- Holds the suction neck in a sludge-collecting head and makes the suction draw along the floor.
- Datum: inner face of the head's rear wall x 0, forward positive; z from the floor; y from the middle.
- Rear wall: flat over 64 mm, top at z 117. Beyond the flat the side walls splay out, 1.73 sideways for each 1 forward.
- A rubber lip and its clamp cover the wall up to z 42.
- Neck: steel tube, 50 outside, its foot leaning 12 degrees forward; its axis passes x 43, z 57.8. It is permanently fixed, and a gusset ties it to whatever lies on the wall.
- Auger: 100 across, axis at x 126, z 76.
- Neck and baffle come out together for clearing blockages.
- Grit, water and oil; 40 a year.

A bare pipe end would draw from above as readily as from the floor. So the neck passes through a roof that closes the space above its mouth.

One bent sheet does both jobs: a flange on the rear wall, and a roof that rises forward at 12 degrees, square to the neck. The hole is then a plain 50.4 mm circle. I use 3 mm S235, laser-cut, bent, welded to the neck and painted with it; the mild steel is cheap.

The flange is 54 wide, inside the wall's 64 mm flat, and its bend sits at z 48.7, above the lip's clamp. Four M5 screws through the wall, into nuts welded to the flange, hold it, so neck and baffle lift out together.

The roof widens from 54 to 276 mm as the side walls open, and follows them at about 3 mm. It ends about 4 mm short of the auger's flights, but between them suction can still come down at the front. A roof only 150 mm wide would fall short at the sides: at x 60 the walls stand 137 from the middle and its edge would stand only 75, so 62 mm would lie open on each side. Both openings together would come to about 54 cm², over twice the neck's section, and suction could draw from above through them.

The side walls carry lips too, on welded studs that stand 16 mm out at z 29, and neck and baffle must come out downward past these. So each slanting edge of the roof has two half-round bites, 17 mm across, for the studs. With the rear wall's lip off, neck and baffle move 15 mm down and 8 forward together, under the auger's curve, and then straight down. Gaps and bites leave about 15 cm² open at the sides. At the front the auger's flights hold little back, so I measure to its tube, which is 34 across. Between roof and tube 37 x 282 mm lies open, or 104 cm², and between tube and floor 59 x 282 mm, or 166 cm². That is 1.4 times the 119 cm² at sides and front, so by area somewhat over half of the suction draws along the floor, and the rest can still come from above.

The part in OpenSCAD (millimetres):

```openscad
// Baffle. Here y runs forward, with the inner face of the rear wall at y 620; x runs across from the middle, and z up from the floor.

$fn = 96;

SIDES = [-1, 1];
CLEAR_5 = 5.5;

HEAD_T = 3;
WALL_X = 616;
WALL_T = 4;
WALL_SPLAY = 30;
PIPE_D = 50;
HOSE_KNEE = [617, 274];
NECK_LEAN = 12;
BAFFLE_AT = 221;
BAFFLE_FLANGE = 55;
BAFFLE_REACH = 75;
BAFFLE_Y = [27, 43, 138];  // half the width of the flange, of the roof just past the bend, and of its front
STUD_BITES = [51.2, 111.8];  // the side walls' studs pass through them while the baffle is lowered, 8 forward of its place
BITE_D = 17;
BAFFLE_SCREWS = [for (z = [66, 94], s = SIDES) [s * 16, z]];
eps = 0.01;

function polar(r, angle, centre = [0, 0]) = centre + r * [cos(angle), sin(angle)];

function down_neck(distance) = polar(distance, NECK_LEAN - 90, HOSE_KNEE);

// The sharp corner of the underside, in y and z
NECK = down_neck(BAFFLE_AT);
BAFFLE_ROOT = [WALL_X + WALL_T, NECK[1] - (NECK[0] - WALL_X - WALL_T) * tan(NECK_LEAN)];

// The bend, and where it lies along the blank
BEND_R = 3;
BEND_K = 0.38;
BEND_ANGLE = 90 + NECK_LEAN;
SETBACK = (BEND_R + HEAD_T) * tan(BEND_ANGLE / 2);
BEND_START = BAFFLE_FLANGE - SETBACK;
BEND_END = BEND_START + BEND_ANGLE * PI / 180 * (BEND_R + BEND_K * HEAD_T);
ROOT_V = BEND_END - SETBACK;  // the sharp corner, measured back from the roof
LENGTH = ROOT_V + BAFFLE_REACH;

// Points that round the corner p between a and b
function corner_arc(a, p, b, r) =
    let (
        u = (a - p) / norm(a - p),
        w = (b - p) / norm(b - p),
        half = acos(u * w) / 2,
        centre = p + (u + w) / norm(u + w) * r / sin(half),
        first = p + u * r / tan(half) - centre,
        start = atan2(first[1], first[0]),
        turn = (cross(u, w) < 0 ? 1 : -1) * (180 - 2 * half),
        n = ceil($fn * abs(turn) / 360)
    )
    [for (i = [0 : n]) polar(r, start + turn * i / n, centre)];

// A polygon from [x, y, corner radius].
module rounded(corners) {
    n = len(corners);
    xy = [for (c = corners) [c[0], c[1]]];
    polygon([
        for (i = [0 : n - 1])
            let (r = corners[i][2])
            each (r == 0 ? [xy[i]] : corner_arc(xy[(i + n - 1) % n], xy[i], xy[(i + 1) % n], r))
    ]);
}

// Round holes, to be cut from a sketch.
module holes(places, d) {
    for (p = places) translate(p) circle(d = d);
}

// Where the roof's slanting edge, which follows the side wall, lies in the blank at y from the middle.
function roof_edge(y) = ROOT_V + (y - BAFFLE_Y[0]) * tan(WALL_SPLAY) / cos(NECK_LEAN);

// It carries the neck and roofs the inlet, so that the air is drawn along the floor
module baffle_blank() {
    narrow = BAFFLE_Y[0];
    shoulder = BAFFLE_Y[1];
    wide = BAFFLE_Y[2];
    root = roof_edge(shoulder);  // 2 past the bend
    half = [
        [narrow, 0, 4],
        [narrow, root, 1.5],
        [shoulder, root, 0],
        [wide, roof_edge(wide), 3],
        [wide, LENGTH, 5]
    ];
    difference() {
        rounded(concat(half, [for (i = [len(half) - 1 : -1 : 0]) [-half[i][0], half[i][1], half[i][2]]]));
        holes([[0, ROOT_V + norm(NECK - BAFFLE_ROOT)]], PIPE_D + 0.4);
        holes([for (p = BAFFLE_SCREWS) [p[0], BAFFLE_ROOT[1] + BAFFLE_FLANGE - p[1]]], CLEAR_5);
        holes([for (y = STUD_BITES, s = SIDES) [s * y, roof_edge(y)]], BITE_D);
    }
}

// The flat of the sheet between a and b along the blank.
module flat(a, b) {
    linear_extrude(HEAD_T)
        intersection() {
            baffle_blank();
            translate([-999, a]) square([2 * 999, b - a]);
        }
}

// The bend, running on by eps into both flats.
module bend() {
    centre = BAFFLE_ROOT + [BEND_R + HEAD_T, SETBACK];
    n = ceil($fn * BEND_ANGLE / 360);
    outer = BEND_R + HEAD_T;
    last = 180 + BEND_ANGLE;
    back = [0, eps];
    on = polar(eps, NECK_LEAN);
    rotate([90, 0, 90])
        linear_extrude(2 * BAFFLE_Y[0], center = true)
            polygon(concat(
                [polar(outer, 180, centre) + back],
                [for (i = [0 : n]) polar(outer, 180 + BEND_ANGLE * i / n, centre)],
                [polar(outer, last, centre) + on, polar(BEND_R, last, centre) + on],
                [for (i = [n : -1 : 0]) polar(BEND_R, 180 + BEND_ANGLE * i / n, centre)],
                [polar(BEND_R, 180, centre) + back]
            ));
}

module baffle() {
    union() {
        // flange
        translate([0, BAFFLE_ROOT[0], BAFFLE_ROOT[1] + BAFFLE_FLANGE])
            rotate([-90, 0, 0])
                flat(0, BEND_START);
        bend();
        // roof
        translate([0, BAFFLE_ROOT[0], BAFFLE_ROOT[1]])
            rotate([NECK_LEAN, 0, 0])
                translate([0, -ROOT_V, 0])
                    flat(BEND_END, LENGTH + 1);
    }
}

baffle();
```
